Over each rear wheel drive of a mobile lab robot, the chassis needs a wall that ties two cross plates together and stiffens the plate above. Heights are from the floor, lengths from the robot's middle toward the rear.
- Cross plates, 10 mm steel: facing sides at 205 and 470 mm.
- Plate above, 10 mm steel: underside at 294 mm.
- Below, a rocking axle has its top edge at 200 mm. It swings ±1.2° about the robot's long centre line and must never touch. The wall's outer face stands 166 mm from that line.
- Load: 1.3 kN downward at mid-length, half of what the rear wheels carry.
- All neighbours are welded steel, and the robot stays indoors.
- Quantity: 20 a year.

The axle decides the lower edge. At 166 mm from the centre line, 1.2° lifts it by 166·sin 1.2° = 3.5 mm. I put the wall's edge at 207 mm, so 3.5 mm remain when the axle is fully tilted.

That leaves a plain rectangle, 265 x 87 mm, which fills the space between the cross plates and up to the plate above. As a beam on edge it is more than strong enough: 1,300·265/4 = 86 N m over 10·87²/6 = 12,600 mm³ gives 7 MPa. I keep 10 mm because it matches its neighbours' thickness and their welds.

It is S235, cut by laser, with no holes or windows. Lightening it would save little on a piece of 1.8 kg.

The part in build123d (millimetres):

```python
"""Arch wall, lying flat as it is cut: x runs from the robot's middle toward the rear, y is the height from the floor, z the thickness."""

from build123d import *

UP = (0, 0, 1)
PLATE = 10  # chassis plates
MAIN_Z = 294
BAY_X = 195
CHASSIS_X = 480
AXLE_LIFT = 3.5
AXLE_TOP = 200


def outline(points, r=0):
    """A flat face on XY with its corners rounded by r."""
    face = Face(Wire.make_polygon(points))
    face = face if face.normal_at().Z > 0 else Face(Wire.make_polygon(points[::-1]))
    return face.fillet_2d(r, face.vertices()) if r else face


def panel(x0, x1, y0, y1, r=0):
    return outline([(x0, y0), (x1, y0), (x1, y1), (x0, y1)], r)


def rod(d, z0, z1):
    return Solid.make_cylinder(d / 2, z1 - z0, Plane.XY.offset(z0))


def plain(d, depth, over=1):
    """A hole that runs down from the origin."""
    return rod(d, -depth, over)


def cut(tool, *places):
    """Takes the tool's shape out of the part being built, at each place."""
    with Locations(*(places or [Pos()])):
        add(tool, mode=Mode.SUBTRACT)


def spots(points, z=0):
    return [Pos(x, y, z) for x, y in points]


face = panel(BAY_X + PLATE, CHASSIS_X - PLATE, AXLE_TOP + 2 * AXLE_LIFT, MAIN_Z)
thickness = PLATE
windows = ()
holes = ()

with BuildPart() as plate:
    extrude(face, thickness, dir=UP)
    for window in windows:
        extrude(window, thickness, dir=UP, mode=Mode.SUBTRACT)
    for d, points in holes:
        cut(plain(d, thickness), *spots(points, thickness))

result = plate.part
```
